The lid of our benchtop cell counter swings 152° on two of these pins, one at each side, about 50 times a day. Measure outward from the lid's middle plane. A plastic lug on the housing, 22.7 to 32 mm, has a 4 mm bore. The lid's side wall, 32.5 to 35.5 mm, has a 7.5 mm hole on the same axis.

The pin goes in from outside after the lid is in place, and stays fixed in the lug. Service removes it from the inner side. Nothing may stand out of the lid's face, where the pin's end shows and should match the yellow lid.

Worst case: 20 N backwards on the raised lid, 172 mm above the pivot, while the lid leans on the housing about 14 mm from it. That gives 20 x 172 / 14 / 2 = about 120 N a pin. Wiped with 70% ethanol; 1600 a year.

The pin has two jobs on one axis: a press fit in the lug and a running fit in the lid. It is turned from 6061 aluminium, with shank and journal cut in one chucking so that they run true to each other.

The shank measures 4.03 mm over its knurl, which is not drawn, against the 4 mm bore. A 0.8 mm taper at the tip starts it straight. At 10.5 mm long it stands 1.2 mm out of the lug's inner face, where it can be pushed back out.

The head is the journal: 7.25 mm in the lid's 7.5 mm hole. Its shoulder stops on the lug, and at 3 mm long it ends 0.5 mm below the lid's face.

The lid bears about 1.6 mm outside the lug, so the shank sees 120 N x 1.6 mm / 6.3 mm³ = 30 MPa, far below the alloy's yield. Only the end face is painted yellow, which leaves the journal bare.

The part in build123d (millimetres):

```python
"""Pivot pin. The head is the journal; the knurl of the shank is not drawn.
z points outward from the shoulder, which lies on the lug's outer face, 32 mm from the lid's middle plane"""

from build123d import *

PIN_D = 4
PIN_HEAD_D = 7.25
PIN_HEAD_L = 3
PIN_L = 10.5
PIN_GRIP = 0.03
PIN_SECTION = [(0, -PIN_L), (PIN_D - 0.7, -PIN_L), (PIN_D + PIN_GRIP, 0.8 - PIN_L), (PIN_D + PIN_GRIP, 0), (PIN_HEAD_D, 0), (PIN_HEAD_D, PIN_HEAD_L - 0.3), (PIN_HEAD_D - 0.6, PIN_HEAD_L), (0, PIN_HEAD_L)]
steps = PIN_SECTION

with BuildPart() as body:
    with BuildSketch(Plane.XZ):
        Polygon(*[(d / 2, z) for d, z in steps], align=None)
    revolve(axis=Axis.Z)

result = body.part
```
